A truss rolls along a rail, and in wind one of its load wheels can lift. This arm holds a roller under the rail's lip to prevent that. It mounts on the flat front face of the truss's foot beam. Taking that face and the beam's lower edge as datums, the beam has two 9 mm holes, 14 and 94 mm above the edge. The lip's underside is 60 mm below the edge, and its front face is 19 mm behind the beam's face. The lip is 18 mm thick. The roller is 40 mm in diameter and 16 mm wide, on a bush 16.4 mm long whose M8 thread is 1 mm off centre, for setting a gap of 0.3 mm. A gust loads the roller with 800 N downward. Fifty are made a year, for wet outdoor use.

The roller has to sit behind the beam's face and below the beam, so the arm hangs down the front and turns back under the lip with a short nose. One laser cut from 20 mm 6061 plate gives that outline. The three holes are then drilled from the edge, and the arm is anodised.

Against the beam the arm is 20 mm deep, and below it 30 mm. The roller's middle is 38 mm behind the middle of the upper part, so 800 N bends it with 30 N m. At the lower bolt hole 11 mm of the width remains, which gives 30,400 / (11 x 20² / 6) = 41 MPa.

The nose ends where the roller stands fully under the lip, and its top stays 6 mm below the lip. The roller's screw hole lies 1 mm off the arm's middle. At mid-setting the bush's throw then points sideways, and turning it moves the roller up or down.

CAD program (FreeCAD, mm):

```python
"""Hold-down arm. x points forward and y up; the beam's face lies at x = -56 and its lower edge at y = 11."""

import FreeCAD as App
import Part
from FreeCAD import Vector

RAIL_EDGE = -75
RAIL_LIP = -49
RAIL_T = 18
BEAM_FACE = -56
BEAM_LOW = 11
HOOK_IN = -66
KEEPER_T = 20
KEEPER_BOLTS = (25, 105)
HOLD_GAP = 0.3
ROLLER_RIM = 40
ROLLER_W = 16
ECCENTRIC = 1
BUSH_L = ROLLER_W + 0.4
HOLD_X, HOLD_Z = RAIL_EDGE - (RAIL_T - BUSH_L) / 2, RAIL_LIP - ROLLER_RIM / 2 - HOLD_GAP
CLEAR = {4: 4.5, 5: 5.5, 6: 6.6, 8: 9, 10: 11, 12: 13}


def plate(corners, thickness):
    """A plate through corners (x, y) or (x, y, radius)."""
    points = [Vector(c[0], c[1], 0) for c in corners]
    solid = Part.Face(Part.makePolygon(points + points[:1])).extrude(Vector(0, 0, thickness))
    for c in corners:
        if len(c) > 2:
            middle = Vector(c[0], c[1], thickness / 2)
            edges = [e for e in solid.Edges if e.CenterOfMass.distanceToPoint(middle) < 0.01]
            solid = solid.makeFillet(c[2], edges)
    return solid


def hole(start, way, d, depth):
    return Part.makeCylinder(d / 2, depth, start, way)


KEEPER_OUT, KEEPER_TOP = BEAM_FACE + KEEPER_T, KEEPER_BOLTS[1] + 15
BACK = Vector(-1, 0, 0)
ARM_BOLT_HOLES = [hole(Vector(KEEPER_OUT, z, KEEPER_T / 2), BACK, CLEAR[8], KEEPER_T + 2) for z in KEEPER_BOLTS]
HOLD_ARM_HOLES = [*ARM_BOLT_HOLES, hole(Vector(KEEPER_OUT, HOLD_Z, KEEPER_T / 2 + ECCENTRIC), BACK, CLEAR[8], KEEPER_OUT - HOLD_X + 2)]


def beam_arm(low, toe, holes, *nose):
    """It hangs from a beam's face and reaches under the rail's lip with its nose."""
    arm = plate([(BEAM_FACE, KEEPER_TOP), (KEEPER_OUT, KEEPER_TOP, 4), (KEEPER_OUT, low, 4), *nose, (HOOK_IN, toe, 5), (HOOK_IN, BEAM_LOW), (BEAM_FACE, BEAM_LOW)], KEEPER_T)
    return arm.cut(holes)


low, toe = HOLD_Z - 14, HOLD_Z + 14

result = beam_arm(low, toe, HOLD_ARM_HOLES, (HOLD_X, low), (HOLD_X, toe))
Part.show(result)
```
